An 8.5 kg oven door turns through 180° on two short pins, 1,200 a year, which must go in from outside once the door stands between its brackets. Each bracket is 3 mm thick with an M6 thread through it; from its face toward the door, a bronze bush of 5 mm bore lies between 2.7 and 8.7 mm away at the top and 0.5 mm nearer at the bottom, with free depth to 12.7 mm, and on the outer side there is room for an M6 dome nut threaded 7.2 mm deep. When somebody leans on the open door's handle with 100 N, 421 mm from the axis, the door levers over buffers 25 mm from the axis and pulls each pin sideways with 792 N.

The door acts as a crowbar on its pins: 100 × (421 − 25) / 25 / 2 = 792 N each. At the upper bush that force sits 5.7 mm from the bracket, so the journal sees 792 × 5.7 / (π × 4.9³ / 32) = 390 MPa. Soft 420 yields at about 350 and would stay bent. Turned, then hardened and tempered to 32 HRC, it yields at roughly twice that, and it is stainless, so it needs no plating in the bush.

The journal is 4.9 mm in diameter. That runs freely in the 5 mm bush and also passes through the bracket's M6 thread, whose core is 5 mm. So the door is stood in place first and the pins are screwed in after. The journal reaches 10 mm from the bracket, right through the bush.

Outside the bracket the M6 thread stands 6 mm proud, short of the dome nut's bottom, and the nut locks it. A slot 1 mm wide in that end takes a screwdriver.

The part in build123d (millimetres):

```python
"""Hinge pin. Hardened and tempered. It screws through the bracket (M6) by its slot, and is locked by a dome nut.

z = 0 is the bracket's outer face, under the nut, and z points away from the door; the face toward the door is at z = -3.
"""

from build123d import *

HINGE_T = 3
BUSH_BORE = 5
PIN_THREAD, PIN_TOP, PIN_JOURNAL_L, PIN_SLOT = 6, 6, 10, (1, 1.5)
BOLT_D = 12
Z = Vector(0, 0, 1)
CUT = Mode.SUBTRACT


def at_z(z):
    return Plane.XY.offset(z)


def outline(plane, corners):
    """A polygon; a corner with a third number is rounded to that radius."""
    with BuildSketch(plane) as sketch:
        Polygon(*[c[:2] for c in corners], align=None)
        for u, v, r in (c for c in corners if len(c) == 3):
            fillet(sketch.vertices().sort_by_distance((u, v, 0))[0], r)
    return sketch.sketch


def turned(*corners):
    """Half section of a round piece, from (diameter, z) corners."""
    return outline(Plane.XZ, [(c[0] / 2, *c[1:]) for c in corners])


def rectangles(plane, places, w, h, r=0):
    with BuildSketch(plane) as sketch:
        with Locations(*places):
            RectangleRounded(w, h, r) if r else Rectangle(w, h)
    return sketch.sketch


MIDDLE = [(0, 0)]


def driver_slot(z, width, depth):
    extrude(rectangles(at_z(z), MIDDLE, width, 2 * BOLT_D), depth, -Z, mode=CUT)


journal, tip = BUSH_BORE - 0.1, -HINGE_T - PIN_JOURNAL_L
with BuildPart() as part:
    revolve(turned((0, tip), (journal - 1, tip), (journal, tip + 0.5), (journal, -HINGE_T), (PIN_THREAD, 0.5 - HINGE_T),
                   (PIN_THREAD, PIN_TOP - 0.7), (PIN_THREAD - 1.4, PIN_TOP), (0, PIN_TOP)))
    driver_slot(PIN_TOP, *PIN_SLOT)

result = part.part
```
